- Front plate of a breaker's spring mechanism, in dry gas; 3,000 a year.
- Places: x/z, mm, z from the feet.
- M8 pillars behind: -150/365, 134.4/370.8, -75/170, 150/172.
- Cam-shaft bearing sleeve Ø37.03: 48/323. Bushes Ø24: 125/323; Ø18: -125/323, -35/206, 42/206, 108.9/210.1.
- Closing-spring post Ø20: -164.5/266.1.
- Studs Ø8: 100/281, -6.5/303.2; lever stops Ø8: -156.4/293.5, -91.6/295.8.
- Motor: spigot Ø26 at -132.1/206.1, four M5 diagonally on radius 35.
- M4: magnet 3/238, -17/238; auxiliary switch 141/339, 109/307; relay 45/238, 111/238; limit switch, adjustable 2 each way along x, -1/168, -1/142.6.
- Pins Ø6: 42/271; Ø5: 33.8/358.0; Ø4: 120/246, -9.4/270.2, -32.3/350.2, 163/283, 130.8/267.2.
- In-plane loads: sleeve 1,720 x 148.5/70.2 = 3.6 kN; post 1,720 x 146/67.5 = 3.7 kN. Stops: 250 x 208/40 = 1.3 kN, up to 41 out.
- Cover's inside: x ±197, z 125 to 415.
- The mechanism's M8 mounting screws, with heads of Ø13, go in from the front past the plate's edges: -110/400, 20/400, -60/140, 110/140.

Nearly everything here is a hole in the right place, so I cut one flat plate by laser from S355 and zinc it. The two large loads lie in its plane, and 5 mm is enough for them: the sleeve presses with 3,600 / (37 x 5) = 19 MPa and the spring's post with 3,700 / (20 x 5) = 37 MPa. The lever stops also bend the plate; that is to be tested.

The sleeve's seat is bored to 36.98 after cutting, which gives 0.05 of press fit. The five bushes and the seven pins are pressed in too, and the laser holds only about 0.1, so their holes are cut under size, and then reamed for the bushes and drilled for the pins. The stud at -6.5/303.2 and the two lever stops have at most 0.06 of play in their holes of 8, so these three are cut under size and drilled as well. The post's hole is 20.2, so the post slides through and still leans on the plate.

The outline is 355 x 230 apart from one tab, with corners of R14. Its lower edge lies at z 155, above the limit switch's lower screw, so a tab runs down to z 134 there. Both screws of that switch get slots with 4 between their end centres, for setting its switching point.

CAD program (FreeCAD, mm):

```python
"""Front plate, lying flat: x and y here are the brief's x and z, and its back is at z = 0."""

import math
import FreeCAD as App
import Part
from FreeCAD import Vector

BOTH = (-1, 1)


def polar(radius, angle, at=(0, 0)):
    return at[0] + radius * math.cos(math.radians(angle)), at[1] + radius * math.sin(math.radians(angle))


def heading(a, b):
    return math.degrees(math.atan2(b[1] - a[1], b[0] - a[0]))


def turned(point, angle, at=(0, 0)):
    return polar(math.hypot(*point), heading((0, 0), point) + angle, at)


FULL_STROKE = 48
HAND_AT, OUTPUT_AT, FLAG_AT, CONTROL_AT = (-125, 323), (125, 323), (-35, 206), (42, 206)
HAND_SWING = 54
PLATE_T = 5
BUSH_WALL = 2
FRONT_PLATE = [(-185, 155), (-35, 155), (-25, 134), (20, 134), (30, 155), (170, 155), (170, 385), (-185, 385)]
CAM_AT = (48, 323)
ROLLER_ARM = 50
ROLLER_ANGLE = 155
ROLLER_D = 32
END_SEAT = (20, 16)
CAM_BEARING = (20, 37, 9)
PILLAR_D = 16
ROLLER_STOP = polar((ROLLER_D + PILLAR_D) / 2, 0, polar(ROLLER_ARM, ROLLER_ANGLE - FULL_STROKE, OUTPUT_AT))
PILLARS = [(-150, 365), ROLLER_STOP, (-75, 170), (150, 172)]
SMALL_SHAFT = 14
BUSH_SEATS, STUD_HOLE, STOP_HOLE = [d + 2 * BUSH_WALL for d in (END_SEAT[0], SMALL_SHAFT)], 8.1, 8
CATCH_AT = (80, 275)
CATCH_TAIL = 70
CATCH_TAIL_ANGLE = 300
HALF_SHAFT_AT = polar(CATCH_TAIL + 1, CATCH_TAIL_ANGLE - 6, CATCH_AT)
LATCH_AT = (100, 281)
LATCH_ARM = (37, -8)
BLOCKING_ANCHOR = (163, 283)
COIL_SCREWS = (15, 35)
CLOSE_COIL_AT = (18, 238)
CHAIN_CENTRES = 214.7
CHAIN_ANGLE = 213
MOTOR_SPIGOT = 26.2
KICK_AT, KICK_D = polar(37.8, 112, CAM_AT), 5  # this pin lifts the motor pawl out between dead centre and the latch, so that the motor can never load the latch
MOTOR_AT = polar(CHAIN_CENTRES, CHAIN_ANGLE, CAM_AT)
MOTOR_HOLES = [polar(35, a) for a in range(45, 360, 90)]
MOTOR_SCREWS = [turned(at, 0, MOTOR_AT) for at in MOTOR_HOLES]
HAND_TAIL = (47, 8)
PAWL_R, PAWL_ANGLES, PAWL_TAIL = 58, (65, 200), 14  # driving, holding
CLOSING_THROW = 25
CLOSING_ANGLE = 195
CLOSING_NECK = (20, 12, 4)
CLOSING_SPAN = 195
CLOSING_PIN = polar(CLOSING_THROW, CLOSING_ANGLE, CAM_AT)
CLOSING_POST = polar(CLOSING_SPAN, CLOSING_ANGLE, CLOSING_PIN)
LATCH_SPAN = 30
RESET_SPAN = 40
RETURN_SPAN = 80
POST_D = 4
STOUT_POST = 6
LATCH_POST, FINGER_POST, HAND_POST = (20, -5), (25, 0), (30, 0)
HOOKS = {  # small springs: the post on the moving piece, the way to the fixed post
    "closing latch": (turned(LATCH_POST, 0, LATCH_AT), 270),
    "control lever": (turned(FINGER_POST, 90, CONTROL_AT), 90),
    "holding pawl": (polar(PAWL_R + PAWL_TAIL, PAWL_ANGLES[1], CAM_AT), PAWL_ANGLES[1] + 90),
}
ANCHORS = {name: polar(RESET_SPAN if name == "control lever" else LATCH_SPAN, way, at) for name, (at, way) in HOOKS.items()}
RETURN_HOOK = turned(HAND_POST, PAWL_ANGLES[0], HAND_AT)
RETURN_ANCHOR = polar(RETURN_SPAN, 0, RETURN_HOOK)
HAND_STOP_D = 16
HAND_STOP_REACH = 40
HAND_STOPS = [turned((-HAND_STOP_REACH, -s * (HAND_TAIL[1] + HAND_STOP_D / 2)), PAWL_ANGLES[0] + swing, HAND_AT) for s, swing in zip(BOTH, (0, HAND_SWING))]
LATCH_STOP = turned((33, -7), heading((0, 0), LATCH_ARM), LATCH_AT)
AUX_SCREWS = [(16, 16), (-16, -16)]
LIMIT_AT = (-19, 166)
LIMIT_SCREWS = [(18, 2), (18, -23.4)]
LIMIT_SETTING = 4
RELAY_AT = (78, 238)
RELAY_SCREW = 33
SWITCH_SCREWS, LIMIT_SLOTS = [turned(at, 0, OUTPUT_AT) for at in AUX_SCREWS], [turned(at, 0, LIMIT_AT) for at in LIMIT_SCREWS]
RELAY_SCREWS = [turned((s * RELAY_SCREW, 0), 0, RELAY_AT) for s in BOTH]
CLEARANCE = {4: 4.5, 5: 5.5, 6: 6.6, 8: 9, 10: 11, 16: 18}  # holes for screws, ISO 273 medium up to M10
CUT_PLAY = 0.2
N7 = -0.02


def outline(*points, radius):
    corners = [Vector(x, y, 0) for x, y in points]
    blank = Part.Face(Part.makePolygon(corners + corners[:1])).extrude(Vector(0, 0, PLATE_T))
    return blank.makeFillet(radius, [e for e in blank.Edges if e.BoundBox.ZLength > PLATE_T / 2])


def bores(d, *points):
    return [Part.makeCylinder(d / 2, PLATE_T + 2, Vector(x, y, -1)) for x, y in points]


def slot(span, width, at):
    """A cutter along x, with its end centres span apart."""
    x, y, r = span / 2, width / 2, (span + width) / 2
    a, b, c, d, left, right = (
        Vector(at[0] + u, at[1] + v, -1) for u, v in ((-x, -y), (x, -y), (x, y), (-x, y), (-r, 0), (r, 0))
    )
    edges = [Part.LineSegment(a, b), Part.Arc(b, right, c), Part.LineSegment(c, d), Part.Arc(d, left, a)]
    return Part.Face(Part.Wire([e.toShape() for e in edges])).extrude(Vector(0, 0, PLATE_T + 2))


def shared_holes():
    return [
        *bores(CAM_BEARING[1] + N7, CAM_AT),
        *bores(BUSH_SEATS[0], OUTPUT_AT),
        *bores(BUSH_SEATS[1], HAND_AT, FLAG_AT, CONTROL_AT, HALF_SHAFT_AT),
        *bores(CLEARANCE[8], *PILLARS),
    ]


def coil_screws(at, way):
    """Behind the face of a magnet that strikes that way."""
    return [polar(-z, way, at) for z in COIL_SCREWS]


plate = outline(*FRONT_PLATE, radius=14)
holes = [
    *shared_holes(),
    *bores(CLOSING_NECK[0] + CUT_PLAY, CLOSING_POST),
    *bores(STUD_HOLE, LATCH_AT),
    *bores(STOP_HOLE, polar(PAWL_R, PAWL_ANGLES[1], CAM_AT), *HAND_STOPS),
    *bores(MOTOR_SPIGOT, MOTOR_AT),
    *bores(CLEARANCE[5], *MOTOR_SCREWS),
    *bores(CLEARANCE[4], *coil_screws(CLOSE_COIL_AT, 0)),
    *bores(4, *SWITCH_SCREWS, *RELAY_SCREWS),
    *[slot(LIMIT_SETTING, PLATE_T, at) for at in LIMIT_SLOTS],
    *bores(STOUT_POST, ANCHORS["control lever"]),
    *bores(KICK_D, KICK_AT),
    *bores(POST_D, ANCHORS["closing latch"], ANCHORS["holding pawl"], RETURN_ANCHOR, BLOCKING_ANCHOR, LATCH_STOP),
]

result = plate.cut(holes)
Part.show(result)
```
